- Job: hold a folded rotor arm of a cargo drone against the frame during transport; the arm is pushed in and pulled out by hand.
- Datum: centre of the clip's seat on the frame beam's flat outer face; x outward, y forward, z up.
- Beam: four M3 threads at y = ±20, z = ±8. The face runs from z = -15 to z = 25.
- Arm: 50 mm round carbon tube. When folded, its axis passes through (115, -3, 27). Running forward, it leans 8.6° outward and rises 8.1°. It arrives from outside, square to its own axis, and must stop there.
- Use: two of these clips per drone. One holds the rear arm, as given here. The other is turned over, half a turn about x, and holds the front arm, whose weight pulls outward; there the beam's face runs from z = -25 to z = 15 in the clip's axes.
- Load: transport shocks and the arm's weight ask 11 N m about a hinge 158 mm along the tube. Hinge friction supplies 3, so the clip must hold at least 51 N.
- Outdoor use, dust and rain.
- 240 a year.

The tube lies at a compound angle to the beam and must snap in, so the clip needs a springy ring on a skewed stem. Printed PA12 gives both in one piece without a mould.

The ring has a 50.4 mm bore, a 5 mm wall and a 46 mm mouth, so each jaw springs 2 mm as the 50 mm tube passes. A flare outside the mouth leads the tube in. Stiffness comes from width: at 64 mm, I estimate about 75 N to pull the tube out, against the 51 N needed. That is to be tested. The jaws bend at only about 12 MPa, so they can be used often.

The closed back of the ring is the arm's stop. A 16 x 24 mm stem joins it to a 50 x 28 x 6 mm foot, which has four 3.4 mm holes for the M3 screws.

CAD program (CadQuery, mm):

```python
"""Arm clip right."""

import cadquery as cq

HINGE_R = 330
ARM_ANGLES = (45, 135, 225, 315)  # front right, front left, rear left, rear right
CANT, FOLD = 10, 126  # the rear arms rise as they fold and the front arms pass under them
HINGE_ROLLS = (180 + CANT, -CANT, 180 - CANT, CANT)
CLEAR = {3: 3.4, 4: 4.5, 5: 5.5, 6: 6.6, 8: 9.0}
BEAM = 40
SIDE_X = 152
CLIP_AT, CLIP_BORE, CLIP_WALL, CLIP_W, CLIP_MOUTH = 158, 50.4, 5, 64, 46
CLIP_Y = 66
CLIP_FOOT = (50, 28, 6)
CLIP_STEM = (16, 24)
CLIP_SCREWS = [(y, z) for y in (-20, 20) for z in (-8, 8)]
PIVOT = (0, 18)
TUBE_D = 50


def mirrored(points):
    """The whole of an outline from its half at +x."""
    return [*points, *[(-p[0], *p[1:]) for p in points[::-1]]]


def hinge_at(k):
    return cq.Location((0, 0, 0), (0, 0, 1), ARM_ANGLES[k]) * cq.Location((HINGE_R, 0, 0), (1, 0, 0), HINGE_ROLLS[k])


def clip_at(k):
    """On the k-th arm as it lies folded: x along the tube, which comes in from -y and stops on the clip's back."""
    return (
        hinge_at(k)
        * cq.Location((*PIVOT, 0), (0, 0, 1), FOLD)
        * cq.Location((CLIP_AT, (TUBE_D - CLIP_BORE) / 2 - PIVOT[1], 0))
    )


def clip_foot(sx, sy):
    return cq.Location(cq.Plane((sx * (SIDE_X + BEAM / 2), sy * CLIP_Y, 0), xDir=(0, 1, 0), normal=(sx, 0, 0)))


def make_arm_clip_right():
    """Two wide jaws spring 2 mm each and hold the tube with about 75 N. With the hinge's friction that is 15 N m; half a g in transport asks 9, and a front arm's weight 2.
    The origin is the bore's centre, with x along the tube and the mouth toward -y. The brief's datum is the origin of the plane foot, whose x runs forward, y up and z outward."""
    foot, back = clip_at(3).inverse * clip_foot(1, -1), CLIP_BORE / 2 + 2

    mouth = (
        cq.Workplane(cq.Plane((0, 0, 0), xDir=(0, 0, 1), normal=(1, 0, 0)))
        .polyline(mirrored([(CLIP_MOUTH / 2, 0), (CLIP_MOUTH / 2, 11.5), (CLIP_MOUTH / 2 + 12, 36)]))
        .close()
        .extrude(CLIP_W, both=True)
    )
    jaws = (
        cq.Workplane("YZ")
        .circle(CLIP_BORE / 2 + CLIP_WALL)
        .circle(CLIP_BORE / 2)
        .extrude(CLIP_W / 2, both=True)
        .cut(mouth)
    )

    pad = (
        cq.Workplane("XY")
        .box(*CLIP_FOOT, centered=(True, True, False))
        .edges("|Z")
        .fillet(4)
        .faces(">Z")
        .workplane(origin=(0, 0, CLIP_FOOT[2]))
        .pushPoints(CLIP_SCREWS)
        .hole(CLEAR[3])
    )

    outline = cq.Workplane("XY").rect(*CLIP_STEM).val()
    outline = outline.fillet2D(3, outline.Vertices())
    ends = (foot * cq.Location((0, 0, CLIP_FOOT[2] - 1)), cq.Location(cq.Plane.named("XZ", (0, back, 0))))
    stem = cq.Solid.makeLoft([outline.moved(end) for end in ends])

    return jaws.union(cq.Workplane(obj=pad.val().moved(foot))).union(cq.Workplane(obj=stem))


result = make_arm_clip_right()
```
